Each end of a glass lifter's frame carries a small vacuum tank. We need its floor, which also has to hang the tank on the frame. One design must serve both ends, turned over.

Datum: the middle of the tank. The shell that stands on the floor is 170 x 135 mm outside with 35 mm corners and a 1.9 mm wall, and its joint must be gas-tight. The frame tube's flat underside is level with the floor's upper face and runs from y = -72 to -122 mm. It has two M8 threads at x = ±50, y = -97, reached from below. A P-clip for an 8 mm hose needs an M4 screw at x = 109, y = 40.

Inside is up to 0.73 bar of vacuum. The complete tank weighs about 2.5 kg and is carried level, upright and over bumps. We'll need 600 a year.

Because the piece is turned over for the other end, it stays a flat plate with no bends or raised features, and one laser-cut blank does three jobs.

Under the shell it is 178 x 143 mm with 39 mm corners. That leaves a 4 mm land all round for the gas-tight fillet weld. At 3.42 mm thick, the vacuum bends the plate to about 0.4 x 0.073 x 131² / 3.42² = 43 MPa.

A tongue 130 mm wide runs out under the frame tube to y = -112, with two 9 mm holes for the M8 screws. The tank's weight, 25 N at 97 mm, gives about 11 MPa across the line of holes, so bumps are no concern.

On one side a 22 mm wide ear reaches x = 120 and is tapped M4 for the hose clip. The plate's thickness gives nearly five turns of thread, enough for a clip.

S235 welds easily and the stresses don't call for anything stronger.

The model, in CadQuery:

```python
"""Tank floor."""

import cadquery as cq

TANK_FLOOR_T = 3.42
CLEAR = {3: 3.2, 4: 4.5, 5: 5.5, 6: 6.6, 8: 9}
CORNER_Y = 185
HOSE_CLIP_X = 12
TANK_X = 170
TANK_Y = 135
TANK_R = 35
TANK_AT = 282
TANK_LAND = 4
TANK_BOLT_X = 50
TONGUE_W = 130
TONGUE_EDGE = 15
TANK_CLIP_AT, TANK_EAR = (97, 40), (60, 22)  # an ear on the floor carries a hose clip
TANK_CLIP_SCREW = (TANK_CLIP_AT[0] + HOSE_CLIP_X, TANK_CLIP_AT[1])

bolt_y = CORNER_Y - TANK_AT
tongue = (
    cq.Workplane("XY")
    .box(TONGUE_W, TANK_Y, TANK_FLOOR_T, centered=(True, False, False))
    .edges("|Z")
    .fillet(10)
    .translate((0, bolt_y - TONGUE_EDGE, 0))
)
ear = (
    cq.Workplane("XY")
    .box(*TANK_EAR, TANK_FLOOR_T, centered=(True, True, False))
    .edges("|Z")
    .fillet(6)
    .translate((TANK_CLIP_SCREW[0] + TANK_EAR[1] / 2 - TANK_EAR[0] / 2, TANK_CLIP_SCREW[1], 0))
)
floor = (
    cq.Workplane("XY")
    .box(TANK_X + 2 * TANK_LAND, TANK_Y + 2 * TANK_LAND, TANK_FLOOR_T, centered=(True, True, False))
    .edges("|Z")
    .fillet(TANK_R + TANK_LAND)
    .union(tongue)
    .union(ear)
)
floor = (
    floor.faces(">Z")
    .workplane(origin=(0, 0, 0))
    .pushPoints([TANK_CLIP_SCREW])
    .hole(4)  # M4
)
floor = (
    floor.faces(">Z")
    .workplane(origin=(0, 0, 0))
    .pushPoints([(-TANK_BOLT_X, bolt_y), (TANK_BOLT_X, bolt_y)])
    .hole(CLEAR[8])
)

result = floor
```
